A 75 g drone lands on four of these, one under each motor, on floors and tabletops.

- Mount: a flat end face 8.4 mm across, with a plain 4 mm hole through a 1.2 mm floor. The foot must stay within the face.
- Behind the floor is a round space 5.8 mm across and 5.5 mm deep, closed by the motor. Keep 3 mm of that depth free for the motor's leads.
- The drone's vented belly lies 2.6 mm above the end face; it needs at least 4 mm to the ground.
- Push in from outside by hand, no glue, and stay in through hard landings.
- 400,000 a year.

Grip on a tabletop, a soft landing and a fit without glue all point to rubber. I use silicone, compression moulded, which is soft enough for its own undercut to strip from the mould.

The pad is 6.8 mm across and 2 mm high, which puts the belly 2.6 + 2 = 4.6 mm off the ground. Its rim is rounded to 0.5 mm. The stem is 4.2 mm in the 4 mm hole, so it is squeezed and doesn't rattle. Behind the floor a lip spreads to 5.2 mm, which is 0.6 mm past the hole's edge all round, and holds the foot in. The stem's end tapers to 3.4 mm, so it finds the hole and draws the lip through. It ends 1.8 mm behind the floor and leaves 3.7 mm for the leads.

The model, in CadQuery:

```python
"""Foot. A rubber pad whose stem buttons into the end of the motor's housing, the pod.

z = 0 is the pod's flat end face, and +z points down to the ground.
"""

import cadquery as cq

POD_FLOOR = 1.2
FOOT_D, FOOT_H, FOOT_HOLE = 6.8, 2, 4
FOOT_STEM, FOOT_LIP = 4.2, 0.6  # the stem is squeezed in its hole, and the lip spreads behind it


def turned(points):
    """A profile of (radius, z) turned about z."""
    return cq.Workplane("XZ").polyline(points).close().revolve(360, (0, 0), (0, 1))


r, stem, lip = FOOT_D / 2, FOOT_STEM / 2, FOOT_HOLE / 2 + FOOT_LIP
result = (
    turned([
        (0, FOOT_H),
        (r - 0.1, FOOT_H),
        (r, 0),
        (stem, 0),
        (stem, -POD_FLOOR),
        (lip, -POD_FLOOR),
        (lip, -POD_FLOOR - 0.5),
        (stem - 0.4, -POD_FLOOR - 1.8),
        (0, -POD_FLOOR - 1.8),
    ])
    .edges(">Z")
    .fillet(0.5)
)
```
